Hand grip of a site plug, 50,000 a year. Distances run rearward from its front face.

- Front housing: an 80 mm flange seats on the face. Its 13 mm spigot has a 64 mm thread from 4.8 (lead 10, starts at 0, 80, 170, 280°) and a 2 mm O-ring in a 61.2 mm groove at 2.6.
- Contact carrier: eight feet at 17.85, reaching 30.2 mm radius, push back with 150 N.
- Locking slide at 0°, radius 35.7: 8.2 x 3 x 19 mm, of which 2 mm stand ahead of the face in a notch in the flange. It is moved back 2.9 by screwdriver against a spring 2.8 x 11 mm; a sprung barb at 3 keeps it from coming out.
- Socket lid's hook at 180°: drops at 47.5, down to 35 mm radius.
- Cable clamp: a collet with eight fingers. Its ring, 35 mm outside and 32.2 inside, has eight V notches between them, 4 x 1.7 mm, and stands at 83, pressed forward with 600 N; it mustn't turn.
- Rubber seal: groove 2.5 mm wide, 30.4 across, ahead of that ring.
- Gland nut: M42 x 1.5, stopping at 95.

Wet gloves, rain, knocks.

PA6 takes the knocks, and the grip is injection moulded in one piece. The bore narrows from about 58 mm to 50 toward the rear, so its core draws out at the front.

The mouth is 64.4 mm across, which squeezes the O-ring by 20%. At 18 mm the bore steps in to leave a ledge about 1.2 mm wide under the carrier's feet. The body is about 60 mm across at mid-length and hollowed on the slide's side, with a sunk panel of 0.3 mm dimples for wet gloves.

The slide runs in a block on the collar with a 5 mm window for the screwdriver. Opposite, the catch stands 41 mm from the axis, 6 mm beyond the hook's reach. Pockets behind block and catch, and in the collar between ribs, keep the walls even.

In the neck, a 2.5 mm seat with a 29.6 mm hole takes clamp and seal. Eight pointed dogs enter the ring's notches. The 600 N passes from seat to neck thread.

CAD program (CadQuery, mm):

```python
"""Grip. z = 0 is its front face and z points forward, so distances rearward are negative; the locking slide is toward +x."""

import cadquery as cq
from math import hypot, radians, tan

DRAFT = 0.6
PLAY = 0.2  # between moulded pieces
SPIGOT_D = 64
THREAD_Z = -4.8
FOOT_R = 30.2
COLLAR_D, COLLAR_L, SHOULDER_Z = 79.6, 14.5, -24
COLLAR_LABEL = (-10, -1.5, 0.5)
GRIP_L, WALL = 95, 3
BEAD_D, BEAD_Z = 59.4, -88.5
COLLAR_THREAD_Z = -15
LEDGE_Z = -18
GRIP_ROWS = [(-14, 33.5, 34.1, 29.1, 29.6), (-21, 33.4, 32.6, 28.9, 28.5), (-28, 33.2, 29.8, 28.8, 26.8), (-35, 32.9, 28.5, 28.7, 25.9),
             (-43, 32.4, 28.2, 28.5, 25.6), (-53, 31.8, 28.8, 28.1, 25.5), (-63, 30.9, 29.6, 27.5, 25.4), (-73, 29.7, 29.9, 26.6, 25.3),
             (-83, 28.5, 29.2, 25.5, 25.2), (-92, 27.8, 28, 24.8, 25)]
REAR_BAND = [(0, -87, -80.5), (16, -86.5, -79.5), (32, -84, -77), (48, -79.5, -72.5), (64, -73, -65), (80, -63, -54), (96, -49, -38)]
FRONT_BAND = [(91, -65.5, -52.5), (97, -60, -47.5), (103, -54.5, -42.5), (109, -49, -36.5), (115, -43.5, -29), (122, -37.5, -22),
              (131, -32, -19.5), (142, -28, -19), (154, -25.5, -19), (167, -24.5, -19), (180, -24, -19)]
REAR_BAND_DEPTHS, FRONT_BAND_DEPTHS = (1.5, 1.4), (1, 0.4)  # at the rear and the front edge
PANEL_BORDER = [(-7, -21), (-10.5, -25), (-10, -30), (-7, -36.5), (-3, -43.5), (1.5, -51), (6, -58.5), (13, -69), (20, -76.5), (31, -85.5)]
PANEL_DEPTH, PANEL_BEVEL_Y = 0.6, 28.5  # beyond this y the border slopes
DIMPLE_BALL, DIMPLE_DEPTH = 0.95, 0.3
PANEL_Z, PANEL_ROWS, PANEL_ROW = -24.5, 33, 1.7  # first row, count, spacing
PANEL_ANGLE, PANEL_STEP = 114, 6.5  # degrees to each side of the locking slide, and between dimples
CATCH = [(-30, -22), (-32.5, -23), (-41, -41), (-41, -46), (-34, -47.5), (-30.8, -58), (-30, -58)]
CATCH_FIELD = [(-33.6, -27.5), (-39.8, -41.5), (-39.8, -45.1), (-33.6, -46.4)]
CATCH_POCKET = [(-33.9, -32), (-39.2, -42), (-39.2, -44.6), (-33.9, -45.7)]
CATCH_W, CATCH_FIELD_W, CATCH_WEB = 6, 5, 2
BLOCK_W, BLOCK_L, BLOCK_X, BLOCK_END_X = 12, 30, 40.5, 39
COLLAR_RIBS, RIB_W, POCKET_RADII, POCKET_DEPTH = 9, 1.6, (35.2, 37.4), 13
CORING_W, CORINGS = 7.5, [(30, WALL - BLOCK_L), (-29.7, -50)]  # behind block and catch, to this x and z, inside the thread's crests
NECK_D = 42
NECK_BORE = 35.6
NECK_L = 17
SEAT_Z, SEAT_T, SEAT_HOLE = -83, 2.5, 29.6  # the wall that seats the collet and carries the cable seal
DOG_W, DOG_H = 3.6, 1.5  # on the seat; they keep the collet from turning with the nut
SLIDE_X, SLIDE_W, SLIDE_T, SLIDE_L = 35.7, 8.2, 3, 17
SLIDE_TRAVEL = 2.9
TONGUE_Z = -3
WINDOW_W, WINDOW_L = 5, 16
SPRING_D = 2.8
SPRING_FITTED = 11
COLLET_BORE = 32.2
FINGERS = 8


def lean(length, angle=DRAFT):
    """How far a drafted face leans over this length."""
    return length * tan(radians(angle))


def spin(angle):
    """A turn about the grip's axis."""
    return cq.Location((0, 0, 0), (0, 0, 1), angle)


def rounded(points, rounds):
    """A closed outline through these corners; rounds gives a radius by the corner's number."""
    outline = cq.Wire.makePolygon([cq.Vector(*point) for point in points], close=True)
    for corner, radius in rounds.items():
        place = cq.Vector(*points[corner])
        nearest = min(outline.Vertices(), key=lambda vertex: (vertex.Center() - place).Length)
        outline = outline.fillet2D(radius, [nearest])
    return outline


def turned(points, rounds=None):
    """A body of revolution from (radius, z) corners; rounds gives a radius by the corner's number."""
    outline = rounded([(r, 0, z) for r, z in points], rounds or {})
    return cq.Workplane("XZ").newObject([outline]).toPending().revolve(360, (0, 0, 0), (0, 1, 0))


def drafted(x, length, width, z0, z1):
    """A block around this x that widens by the draft from z0 up to z1."""
    spread = 2 * lean(z1 - z0)
    return (
        cq.Workplane("XY", origin=(x, 0, z0))
        .rect(length, width)
        .workplane(offset=z1 - z0)
        .rect(length + spread, width + spread)
        .loft(ruled=True)
    )


def label_recess(diameter, z0, z1, depth):
    """A shallow field opposite the locking slide that runs out to both sides."""
    core = cq.Workplane("XY", origin=(8 * depth, 0, z0)).circle(diameter / 2 + 7 * depth).extrude(z1 - z0)
    return cq.Workplane("XY", origin=(-diameter / 2, 0, z0)).rect(diameter / 2, diameter).extrude(z1 - z0).cut(core)


def dimple_at(point, normal):
    """Where the ball lies that sinks a dimple at this point of a face."""
    return cq.Location(cq.Plane(point + normal * (DIMPLE_BALL - DIMPLE_DEPTH), normal, normal.cross(cq.Vector(0, 0, 1))))


def grip_loft(rows):
    """A smooth body through circles, each given as z and its reach toward -x and +x."""
    circles = [
        cq.Wire.makeCircle((belly + back) / 2, cq.Vector((back - belly) / 2, 0, z), cq.Vector(0, 0, 1)).moved(spin(180))
        for z, back, belly in rows
    ]
    return cq.Solid.makeLoft(circles)


def grip_body(sunk=0):
    return grip_loft([(z, back - sunk, belly - sunk) for z, back, belly, *_ in GRIP_ROWS])


def grip_bore(grow=0):
    return grip_loft([(z, back + grow, belly + grow) for z, *_, back, belly in GRIP_ROWS])


plain_body, sunk_body = grip_body(), grip_body(PANEL_DEPTH)


def on_grip(angle, z, body=plain_body):
    """The point of the grip's body at this angle and height, and its normal."""
    ray = cq.Edge.makeLine(cq.Vector(0, 0, z), cq.Vector(COLLAR_D, 0, z)).moved(spin(angle))
    point = ray.intersect(body).Edges()[0].endPoint()
    skin = next(face for face in body.Faces() if face.geomType() != "PLANE")
    return point, skin.normalAt(point).normalized()


def band(rows, depths):
    """What is cut away for a sunk band with bevelled edges."""
    sections = []
    for angle, rear, front in rows:
        p0, p1 = (on_grip(angle, z)[0] for z in (rear, front))
        r0, r1 = hypot(p0.x, p0.y), hypot(p1.x, p1.y)
        corners = [(r0 + 1.5, 0, rear - 1.5), (r0 - depths[0], 0, rear + depths[0]),
                   (r1 - depths[1], 0, front - depths[1]), (r1 + 1.5, 0, front + 1.5)]
        sections.append(rounded(corners, {}).moved(spin(angle)))
    return cq.Solid.makeLoft(sections)


def panel_outline():
    border = (
        cq.Workplane("XZ")
        .spline(PANEL_BORDER)
        .lineTo(COLLAR_D / 2, PANEL_BORDER[-1][1])
        .lineTo(COLLAR_D / 2, PANEL_BORDER[0][1])
        .close()
    )
    return cq.Face.makeFromWires(border.val())


def rear_band_edge(angle):
    """The z of the rear band's front edge."""
    (a0, _, z0), (a1, _, z1) = sorted(REAR_BAND, key=lambda row: abs(row[0] - angle))[:2]
    return z0 + (z1 - z0) * (angle - a0) / (a1 - a0)


def panel_dimples():
    """Staggered rows over the panel, clear of its border, the rear band and the slide's block."""
    places, panel = [], cq.Solid.extrudeLinear(panel_outline(), cq.Vector(0, 2, 0))
    for row in range(PANEL_ROWS):
        z = PANEL_Z - row * PANEL_ROW
        for step in range(int(PANEL_ANGLE / PANEL_STEP) + 1):
            angle = (step + row % 2 / 2) * PANEL_STEP
            in_panel = panel.isInside(cq.Vector(on_grip(angle, z)[0].x - 0.5, 1, z))
            if in_panel and (angle > REAR_BAND[-1][0] + 2 or z > rear_band_edge(angle + 1) + 1.2) and (angle > 15 or z < -BLOCK_L - 1.5):
                places += [dimple_at(*on_grip(side, z, sunk_body)) for side in {angle, -angle}]
    return places


def dogs(grow):
    """Pointed lugs on the seat, between the fingers; grown, they are the collet's notches."""
    dog = (
        cq.Workplane("YZ", origin=(COLLET_BORE / 2 + 0.5 - 5 * grow, 0, 0))
        .polyline([(DOG_W / 2 + grow, 0), (0.3 + grow / 2, -DOG_H - grow), (-0.3 - grow / 2, -DOG_H - grow), (-DOG_W / 2 - grow, 0)])
        .close()
        .extrude(3)
        .val()
    )
    return cq.Workplane("XY").newObject([dog.moved(spin((i + 0.5) * 360 / FINGERS)) for i in range(FINGERS)])


def slide_channel():
    """The room for the locking slide and, behind it, for its spring."""
    slide_end, spring_end = -SLIDE_L - SLIDE_TRAVEL, -SLIDE_L - SPRING_FITTED
    channel = drafted(SLIDE_X, SLIDE_T + 2 * PLAY, SLIDE_W + 2 * PLAY, slide_end, 0)
    spring = cq.Solid.makeCone(SPRING_D / 2 + 0.18, SPRING_D / 2 + 0.28, SPRING_FITTED - SLIDE_TRAVEL,
                               cq.Vector(SLIDE_X, 0, spring_end), cq.Vector(0, 0, 1))
    # A slot across the spring's pocket keeps the block's wall even
    slot = drafted(SLIDE_X, SPRING_D / 2, SLIDE_W - 1.2, spring_end, slide_end)
    return channel.union(spring).union(slot)


collar, bead, neck, mouth = COLLAR_D / 2, BEAD_D / 2, NECK_D / 2, SPIGOT_D / 2
floor, end = WALL - GRIP_L, -GRIP_L - NECK_L
grip = cq.Workplane(obj=plain_body)

# Sunk panel and bands
outline = panel_outline()
panel = cq.Workplane(obj=cq.Solid.extrudeLinear(
    outline.moved(cq.Location((0, -PANEL_BEVEL_Y, 0))), cq.Vector(0, 2 * PANEL_BEVEL_Y, 0)))
for side in (-1, 1):
    panel = panel.union(cq.Solid.extrudeLinear(
        outline.moved(cq.Location((0, side * PANEL_BEVEL_Y, 0))), cq.Vector(-1, side, 0).normalized() * (2 * WALL)))
grip = grip.cut(panel.cut(sunk_body))
grip = grip.cut(band([(-angle, *zs) for angle, *zs in REAR_BAND[:0:-1]] + REAR_BAND, REAR_BAND_DEPTHS))
grip = grip.cut(band(FRONT_BAND + [(360 - angle, *zs) for angle, *zs in FRONT_BAND[-2::-1]], FRONT_BAND_DEPTHS))

# Collar, and the bead and neck at the rear
grip = grip.union(turned([(0, 0), (collar, 0), (collar - 0.5, -COLLAR_L), (collar - 10.5, SHOULDER_Z - 1), (0, SHOULDER_Z - 1)], {1: 0.4, 2: 4}))
grip = grip.cut(label_recess(COLLAR_D, *COLLAR_LABEL))
grip = grip.union(turned([(0, BEAD_Z + 1), (bead - 2.7, BEAD_Z + 1), (bead, BEAD_Z - 3), (bead - 0.6, -GRIP_L), (neck, -GRIP_L),
                          (neck, end + 0.6), (neck - 0.6, end), (0, end)], {2: 1.5, 3: 1, 4: 0.6}))

# Catch for the socket's lid, with a stepped pocket in each side
middle = rounded([(x, 0, z) for x, z in CATCH], {2: 1, 3: 1})
flank = middle.offset2D(-lean(CATCH_W / 2, 2), "intersection")[0].moved(cq.Location((0, -CATCH_W / 2, 0)))
catch = cq.Workplane(obj=cq.Solid.makeLoft([middle, flank], True))
grip = grip.union(catch).union(catch.mirror("XZ"))
for corners, width in ((CATCH_FIELD, CATCH_FIELD_W), (CATCH_POCKET, CATCH_WEB)):
    pocket = cq.Workplane("XZ", origin=(0, -width / 2, 0)).polyline(corners).close().extrude(CATCH_W / 2)
    grip = grip.cut(pocket).cut(pocket.mirror("XZ"))

# Block of the locking slide
block = [
    rounded([(27, -BLOCK_W / 2 - 0.3, z), (x, -BLOCK_W / 2, z), (x, BLOCK_W / 2, z), (27, BLOCK_W / 2 + 0.3, z)], {1: 2, 2: 2})
    for z, x in ((0, BLOCK_X), (2 - BLOCK_L, BLOCK_END_X), (-BLOCK_L, BLOCK_END_X - 1.2))
]
grip = grip.union(cq.Solid.makeLoft(block, True))

# Bore, and the threaded mouth with its ledge
grip = grip.cut(grip_bore())
grip = grip.cut(turned([(0, 0), (mouth + 0.7, 0), (mouth + PLAY, -1), (mouth + PLAY, THREAD_Z + 0.3), (mouth, THREAD_Z), (mouth, COLLAR_THREAD_Z),
                        (FOOT_R + 2 * PLAY, LEDGE_Z), (0, LEDGE_Z)]))

# The neck's bore, with the collet's seat and the seal's hole
bore, hole = NECK_BORE / 2, SEAT_HOLE / 2
grip = grip.union(turned([(0, floor), (neck - 0.4, floor), (neck - 0.6, SEAT_Z + SEAT_T), (0, SEAT_Z + SEAT_T)]))
grip = grip.cut(turned([(0, end), (bore + 0.9, end), (bore + 0.5, end + 1), (bore, SEAT_Z), (hole, SEAT_Z),
                        (hole + lean(SEAT_T), SEAT_Z + SEAT_T), (0, SEAT_Z + SEAT_T)]))
grip = grip.union(dogs(0).translate((0, 0, SEAT_Z)))

# Pockets that keep the walls of collar, block and catch even
inner, outer = POCKET_RADII
pockets = turned([(inner, 0), (outer, 0), (outer - 0.2, -POCKET_DEPTH), (inner + 0.2, -POCKET_DEPTH - 2.5)])
for width, count in ((RIB_W, COLLAR_RIBS), (BLOCK_W, 1)):
    height = POCKET_DEPTH + 3
    foot = (width + 0.5) / 2
    top = foot - lean(height, 1)
    rib = cq.Workplane("YZ").polyline([(-foot, -height), (foot, -height), (top, 0), (-top, 0)]).close().extrude(collar).val()
    for i in range(count):
        pockets = pockets.cut(rib.moved(spin(i * 360 / count)))
grip = grip.cut(pockets)
for x, z in CORINGS:
    grip = grip.cut(drafted(x / 2, abs(x), CORING_W, z, LEDGE_Z))

# Channel and window of the slide
grip = grip.cut(slide_channel())
grip = grip.cut(
    cq.Workplane("XY", origin=(SLIDE_X, 0, TONGUE_Z - WINDOW_L))
    .box(BLOCK_X - SLIDE_X, WINDOW_W, WINDOW_L, centered=(False, True, False))
)
grip = grip.cut(cq.Workplane("XY").pushPoints(panel_dimples()).sphere(DIMPLE_BALL, combine=False))

result = grip
```
